A robot's forearm is turned by a hollow motor and gear, built as one cartridge that slides into the elbow casting. Design the motor's housing.

From the gear's rear face, minus toward the motor:
- Gear: 80 mm ring with twelve M3 clearance holes on a 74 mm circle; 60 mm bore, 1.5 mm deep. Two more holes on that circle, opposite each other and midway between neighbours, take M3 screws that hold gear and housing together until the cartridge is in the casting. Inside, 42 mm is free up to +12. Peak torque 53 N m.
- Casting: 66 mm bore, with M3 threads that match the gear's twelve clearance holes.
- Stator: 50 × 23 mm, bonded, −28 to −5. Its 15 mm wide connector leaves at the rear.
- Bearing 20 × 32 × 7 at −3 to +4, free to slide, pressed back by a wave spring 1.5 mm high.
- Shaft seal 20 × 28 × 4 in front of that.
- A rear cover, fixed with four M3 on a 58 mm circle, closes it at −32.
- The gear is open at the back. Its grease must not escape; goods lie below.

Stator and bearing must share one axis, so their seats are bored in one chucking, in 6061 aluminium, which also carries the motor's heat to the casting.

The body is 65.97 mm outside and leaves an 8 mm wall round the stator, enough for the rear cover's M3 threads. An 80 mm flange, 5 mm thick, is clamped between gear and casting by the gear's own twelve screws. At 53 N m each takes 53 / 0.037 / 12 = 119 N. A 1 mm spigot centres the gear.

The nose, 38 mm across, reaches 10.5 mm into the gear. It holds the bearing in a 32.01 mm bore, so the ring can slide, then the spring's seat, then the shaft seal.

Grease could still creep out between flange and gear. A groove 2.2 mm wide and 1.15 mm deep, inside the screw circle, takes an O-ring of 1.5 mm cord at 23% squeeze. The faces still meet metal to metal. An 18 mm notch in the rear rim lets the connector out.

The model, in CadQuery:

```python
"""J4 motor housing."""

import cadquery as cq

LEAD_IN = 0.4  # chamfer on bores, spigots and shaft ends
PLAY = 0.03  # off a spigot's diameter
SLIDING = 0.01
PITCH = 0.5
CLEAR = 3.4

od, pcd, bolt, bolts, out = 80, 74, 3, 12, 60
shaft = 20
bearing = (20, 32, 7)
seal = (20, 28, 4)
housing = 66
stator = (33, 50, 23)
housing_o_ring = (63, 1.5)

HOUSING_FLANGE = 5
HOUSING_NOSE = 10.5
FRONT_BEARING = -3
GLAND_WIDTH, GLAND_DEPTH = 2.2, 1.15
WAVE_SPRING_GAP = 1.5

bell_face = -(HOUSING_FLANGE + stator[2] + 4)
bell_pcd = (stator[1] + housing) / 2
spring_seat = FRONT_BEARING + bearing[2] + WAVE_SPRING_GAP
seal_seat = HOUSING_NOSE - seal[2]

# The (r, z) corners of a turned piece, with a lead-in on each square outer corner.
c = LEAD_IN
s = LEAD_IN / 2
body_r = (housing - PLAY) / 2
flange_r = od / 2
spigot_r = (out - PLAY) / 2
nose_r = (bearing[1] + 6) / 2
seal_r = seal[1] / 2
neck_r = (shaft + 5.5) / 2
bearing_r = (bearing[1] + SLIDING) / 2
stop_r = (stator[1] - 5) / 2
stator_r = stator[1] / 2

half_section = [
    # outside, upward
    (body_r - c, bell_face), (body_r, bell_face + c),
    (body_r, -HOUSING_FLANGE),
    (flange_r - c, -HOUSING_FLANGE), (flange_r, -HOUSING_FLANGE + c),
    (flange_r, -c), (flange_r - c, 0),
    (spigot_r, 0),
    (spigot_r, 1 - s), (spigot_r - s, 1),
    (nose_r, 1),
    (nose_r, HOUSING_NOSE - c), (nose_r - c, HOUSING_NOSE),
    # inside, downward
    (seal_r + c, HOUSING_NOSE), (seal_r, HOUSING_NOSE - c),
    (seal_r, seal_seat),
    (neck_r + s, seal_seat), (neck_r, seal_seat - s),
    (neck_r, spring_seat + s), (neck_r + s, spring_seat),
    (bearing_r, spring_seat),
    (bearing_r, FRONT_BEARING + c), (bearing_r + c, FRONT_BEARING),
    (stop_r, FRONT_BEARING),
    (stop_r, -HOUSING_FLANGE + c), (stop_r + c, -HOUSING_FLANGE),
    (stator_r, -HOUSING_FLANGE),
    (stator_r, bell_face + c), (stator_r + c, bell_face),
]

flange_plane = cq.Workplane("XY")
bell_plane = cq.Workplane(cq.Plane(origin=(0, 0, bell_face), xDir=(1, 0, 0), normal=(0, 0, -1)))

piece = cq.Workplane("XZ").polyline(half_section).close().revolve(360, (0, 0, 0), (0, 1, 0))

# flange holes
piece = (
    piece.copyWorkplane(flange_plane)
    .polarArray(pcd / 2, 0, 360, bolts)
    .hole(CLEAR, HOUSING_FLANGE + 0.5)
)

# keeper threads
piece = (
    piece.copyWorkplane(flange_plane)
    .polarArray(pcd / 2, 15, 360, 2)
    .hole(bolt, HOUSING_FLANGE + 1)
)

# seal groove
middle = sum(housing_o_ring)
piece = (
    piece.copyWorkplane(flange_plane)
    .circle((middle + GLAND_WIDTH) / 2)
    .circle((middle - GLAND_WIDTH) / 2)
    .cutBlind(-GLAND_DEPTH)
)

# bell screws
piece = (
    piece.copyWorkplane(bell_plane)
    .polarArray(bell_pcd / 2, 45, 360, 4)
    .cboreHole(3 - PITCH, 3, 7, 7 + 3 * PITCH)
)

# socket notch
notch_start, notch_end = -housing / 2 - 6, 5 - stator[1] / 2
piece = (
    piece.copyWorkplane(bell_plane)
    .center((notch_start + notch_end) / 2, 0)
    .rect(notch_end - notch_start, 18)
    .cutBlind(-7)
)

result = piece
```
